Once a breaker has been calibrated, the port through which its setting screw was reached has to be closed for good, since the screw is live at up to 1000 V and the setting must not be altered. The port is a round moulded bore, 9.96 mm across at its mouth, narrowing by 1 degree a side over a depth of about 7.7 mm, and the screw's end lies 9.3 mm behind the mouth. We need 100,000 closures a year, flame-retardant and fitted by hand from outside.

The plug is glued in, so it needs no thread or snap and can't be taken out without leaving a trace. It is injection moulded in flame-retardant, glass-filled PBT.

It tapers by 1 degree a side like the bore, from 9.8 mm at the outer face to about 9.6 mm. The glue gap is therefore an even 0.07 mm or so along the whole length, and the same taper releases it from the mould.

At 6.5 mm long it can sit just below the mouth and still end 2 mm short of the screw. The inner end is cored out to 6 mm, leaving a 2 mm face and walls of 1.8 to 1.9 mm, so there is no thick lump to sink.

CAD program (build123d, mm):

```python
"""Port plug."""

from build123d import *

PLAY = 0.2
PORT_D = 10
PLUG_L = 6.5


def disc(d, *places):
    with BuildSketch() as s:
        with Locations(*places or [(0, 0)]):
            Circle(d / 2)
    return s.sketch


def pad(sketch, start, end, taper=0, plane=Plane.XY, mode=Mode.ADD):
    """Extrudes a sketch between two levels; a positive taper narrows it on the way."""
    way, level = plane.z_dir * (end - start), plane.offset(start)
    prisms = extrude(level * sketch, way.length, dir=way.normalized(), mode=Mode.PRIVATE).solids()
    if taper:
        prisms = [s.draft(s.faces().filter_by(plane, reverse=True), Plane(level.origin, z_dir=way), taper) for s in prisms]
    add(prisms, mode=mode)


def cut(sketch, start=-99, end=99, taper=0, plane=Plane.XY):
    pad(sketch, start, end, taper, plane, Mode.SUBTRACT)


with BuildPart() as p:
    pad(disc(PORT_D - PLAY), 0, PLUG_L, 1)
    cut(disc(PORT_D - 4), PLUG_L, 2, 1)

result = p.part
```
